A tractor's rear wheel hangs on a square steel leg that slides up and down in a square steel column. Sliding pads keep the two apart.

Geometry: the leg is 139.7 mm across with 19 mm corner radii and a 9.5 mm wall. The column is 152.4 mm across inside. Each pad sits on a flat of the leg, over a reamed 25 mm hole, and travels with it.

Duty: 500 mm of travel at 30 mm/s, a few times an hour. One pad may take 50 kN when the wheel scrubs sideways. No grease, since it would hold grit.

Fit: total play across the column about 0.8 mm. Tubes vary, so thickness must be easy to adjust. A worn pad should come off without special tools once the leg is out.

Volume: 320 a year.

Dry sliding on steel with dust about calls for a tough, slippery plastic. Acetal does this and machines well. At 320 a year, turning from bar beats paying for a mould, and it lets me face each pad to suit its pair of tubes.

The pad is a round disc with a spigot. Between leg and column there are 6.35 mm a side. A disc 5.95 mm thick leaves 0.4 mm, so 0.8 mm across.

Its diameter is 87.9 mm, which fits on the 101.7 mm flat between the leg's corners. Less the chamfer, 5530 mm² bears on the column. At 50 kN that is 9 MPa, low for acetal.

The spigot is 25.08 mm in diameter, a light press in the reamed hole, and 9 mm long, so it ends inside the leg's wall. It only locates the pad. Once in the column, the pad is shut in and can't leave. The 2 mm chamfer on the face helps it over edges and dirt.

The model, in build123d:

```python
"""Leg pad."""

import math
from collections import namedtuple
from build123d import *

Tube = namedtuple("Tube", "w h wall r")
COLUMN = Tube(177.8, 177.8, 12.7, 25.4)
SLIDE_PLAY = 0.8
LEG = Tube(139.7, 139.7, 9.525, 19)
PAD_D = 88.9
PAD_SPIGOT = 25


def bends(corners, closed=True):
    """For each corner: where its arc starts, its middle, where it ends, and the signed turn in degrees."""
    out = []
    for k, (u, v, r) in enumerate(corners):
        here = Vector(u, v)
        if not closed and k in (0, len(corners) - 1):
            out.append((here, here, here, 0))
            continue
        a, b = (here - Vector(corners[k - 1][:2])).normalized(), (Vector(corners[(k + 1) % len(corners)][:2]) - here).normalized()
        turn = math.atan2(a.cross(b).Z, a.dot(b))
        run = r * abs(math.tan(turn / 2))
        out.append((here - a * run, here + (b - a).normalized() * r * (1 / math.cos(turn / 2) - 1) if r else here, here + b * run, math.degrees(turn)))
    return out


def outline(corners):
    """The face inside corners (u, v) or (u, v, radius)."""
    arcs = bends([(*c, 0)[:3] for c in corners])
    edges = []
    for (start, middle, end, _), following in zip(arcs, arcs[1:] + arcs[:1]):
        if (end - start).length > 1e-6:
            edges.append(Edge.make_three_point_arc(start, middle, end))
        if (following[0] - end).length > 1e-6:
            edges.append(Edge.make_line(end, following[0]))
    return Face(Wire(edges))


FRONT = Plane.XZ  # outlines (x, z); its normal points forward


def turned(*corners):
    """The half section of a round piece from corners (r, z) or (r, z, chamfer)."""
    points = []
    for k, (r, z, *size) in enumerate(corners):
        here, others = Vector(r, z), (corners[k - 1], corners[(k + 1) % len(corners)])
        points += [tuple(here + (Vector(other[:2]) - here).normalized() * size[0])[:2] for other in others] if size else [(r, z)]
    return FRONT * outline(points)


bar = PAD_D
outer = COLUMN
inner = LEG
spigot_length = 9

thick, spigot, r = (outer.w - inner.w) / 2 - outer.wall - SLIDE_PLAY / 2, PAD_SPIGOT / 2 + 0.04, bar / 2 - 0.5
with BuildPart() as pad:
    revolve(turned((0, -spigot_length), (spigot, -spigot_length, 1), (spigot, 0), (r, 0), (r, thick, 2), (0, thick)), Axis.Z)

result = pad.part
```
